The control head of a pool chlorinator needs its outer shell: white, outdoors for years, splash proof to IP44, no screws in sight. 20,000 a year.

Datum: centre of the panel's surface, depths downward. The base below has its top face at 14.5 mm and its underside at 19 mm, and is 157 x 111 mm. On it stands a rim 154.3 x 108.3 mm, 3.5 mm high, round which lies a 2 mm silicone ring. Screws, 2.9 mm tapping, come up through the base at (±63, ±49).

A circuit board hangs inside with its top at 9.2 mm, on screws at (-13, ±35), (31, ±12) and (59, ±35). It carries a display, 19 x 25 x 8 mm, at (47.5, 17), and switches with 3.5 mm stems at (-7, -24.5), (22, -24.5), (22, 0) and (22, 24.5). Light pipes of 2.9 mm, with 4.2 mm collars, come up at (4, -24.5), (4, 29) and (-9, 29).

On top go a printed film, 145 x 100 x 0.3 mm, and under it a clear pane, 25 x 31 x 0.5 mm.

White plastic in the sun calls for ASA, which keeps its colour where ABS yellows. The shell is one moulding, 165 x 119 x 25.5 mm, with 2.5 mm walls. Its sides slope 6 degrees, so it leaves a polished mould cleanly.

The skirt runs 6.5 mm past the base's underside and hides the joint. Its inner face stands about 1.6 mm off the base's rim, which squeezes the 2 mm ring by 20%. Drips off the skirt fall clear.

Four posts reach down to the base for the screws from below, and six shorter ones carry the board. All are 5.6 mm wide at the tip, with pilot holes for the 2.9 mm screws. The holes of the six are cored a little into the top wall, to thin it under each post.

The film lies in a recess 0.3 mm deep, so its edge can't be picked at, and the pane in a deeper one beneath. Under each key a 10 mm hole gives the film room to sink. The light pipes' collars sit in small counterbores, held down by the film.

The model, in build123d:

```python
"""Cover."""

import math
from build123d import *

def tan(angle):
    return math.tan(math.radians(angle))


PIN_DRAFT = 0.6
PLAY = 0.3  # of the film and the pane in their recesses, over the full width
RIM_Z = -19
HEAD_L, HEAD_W, HEAD_H, HEAD_R, HEAD_EDGE, HEAD_DRAFT = 165, 119, 25.5, 14, 7, 6
COVER_WALL = 2.5
OVERLAY_L, OVERLAY_W, OVERLAY_R = 145, 100, 8
OVERLAY_T = 0.3
KEY_ROW = 22
KEY_PITCH = 24.5
KEYS = {"power": (-7, -KEY_PITCH), "reverse": (KEY_ROW, -KEY_PITCH), "output": (KEY_ROW, 0), "timer": (KEY_ROW, KEY_PITCH)}
LAMPS = [(4, -KEY_PITCH), (4, 29), (-9, 29)]  # power, low salt, operating status
LAMP_D = 3
LAMP_COLLAR = (4.2, 0.6)
KEY_HOLE = 10  # room for a key's dome to sink
WINDOW_AT = (47.5, 17)
PANE, PANE_T = (25, 31), 0.5
DISPLAY = (19, 25, 8)  # two digits of 14.2 mm
PANEL_Z = -9.2
PANEL_POSTS = [(x, way * y) for x, y in ((-13, 35), (31, 12), (59, 35)) for way in (-1, 1)]
COVER_POSTS = [(x, y) for x in (-63, 63) for y in (-49, 49)]
POST_D = 6
PILOT_D = 2.3
DECK_T = 4.5
DECK_Z = RIM_Z + DECK_T
ON = (Align.CENTER, Align.CENTER, Align.MIN)
UNDER = (Align.CENTER, Align.CENTER, Align.MAX)


def level(z):
    return Plane.XY.offset(z)


def turned(profile):
    """A solid of revolution about z through the points (r, z)."""
    with BuildPart() as part:
        with BuildSketch(Plane.XZ):
            Polygon(*profile, align=None)
        revolve(axis=Axis.Z)
    return part.part


def skirt(inset, z):
    """The head's outline at that level, so far inside its outer face."""
    inset += (z + HEAD_H) * tan(HEAD_DRAFT)
    with BuildSketch(level(z)) as sketch:
        RectangleRounded(HEAD_L - 2 * inset, HEAD_W - 2 * inset, HEAD_R - inset)
    return sketch.sketch


def hood(wall):
    """The cover's outside, or the room behind that wall."""
    with BuildPart() as part:
        extrude(skirt(wall, -HEAD_H), amount=HEAD_H - wall, taper=HEAD_DRAFT)
        fillet(part.edges().group_by(Axis.Z)[-1], HEAD_EDGE - wall)
    return part.part


def screw_post(length):
    """A boss for a tapping screw, its end at z = 0 and its root toward -z."""
    grow = length * tan(PIN_DRAFT)
    return turned([(PILOT_D / 2 + 0.4, 0), (POST_D / 2 - 0.2, 0), (POST_D / 2 - 0.2 + grow, -length), (0, -length), (0, 0.3 - length),
                   (PILOT_D / 2 + 0.05 - grow, 0.3 - length), (PILOT_D / 2 + 0.05, -0.6)])


with BuildPart() as part:
    add(hood(0))
    add(hood(COVER_WALL), mode=Mode.SUBTRACT)
    for posts, z in ((COVER_POSTS, DECK_Z), (PANEL_POSTS, PANEL_Z)):
        with Locations(*(Pos(x, y, z) * Rot(180, 0, 0) for x, y in posts)):
            add(screw_post(-z - COVER_WALL + 0.3))
    with Locations(*((x, y, -COVER_WALL) for x, y in PANEL_POSTS)):
        Cylinder(PILOT_D / 2 - 0.1, 0.5, align=ON, mode=Mode.SUBTRACT)
    with Locations(*((x, y, -OVERLAY_T) for x, y in LAMPS)):
        Cylinder(LAMP_COLLAR[0] / 2 + 0.1, LAMP_COLLAR[1], align=UNDER, mode=Mode.SUBTRACT)
    with BuildSketch():
        RectangleRounded(OVERLAY_L + PLAY, OVERLAY_W + PLAY, OVERLAY_R + PLAY / 2)
    extrude(amount=-OVERLAY_T, mode=Mode.SUBTRACT)
    with BuildSketch(), Locations(WINDOW_AT):
        RectangleRounded(PANE[0] + PLAY, PANE[1] + PLAY, 1)
    extrude(amount=-OVERLAY_T - PANE_T, mode=Mode.SUBTRACT)
    with BuildSketch():
        with Locations(WINDOW_AT):
            RectangleRounded(DISPLAY[0] + 1, DISPLAY[1] + 1, 0.6)
        with Locations(*KEYS.values()):
            Circle(KEY_HOLE / 2)
        with Locations(*LAMPS):
            Circle(LAMP_D / 2)
    extrude(amount=-COVER_WALL, mode=Mode.SUBTRACT)

result = part.part
```
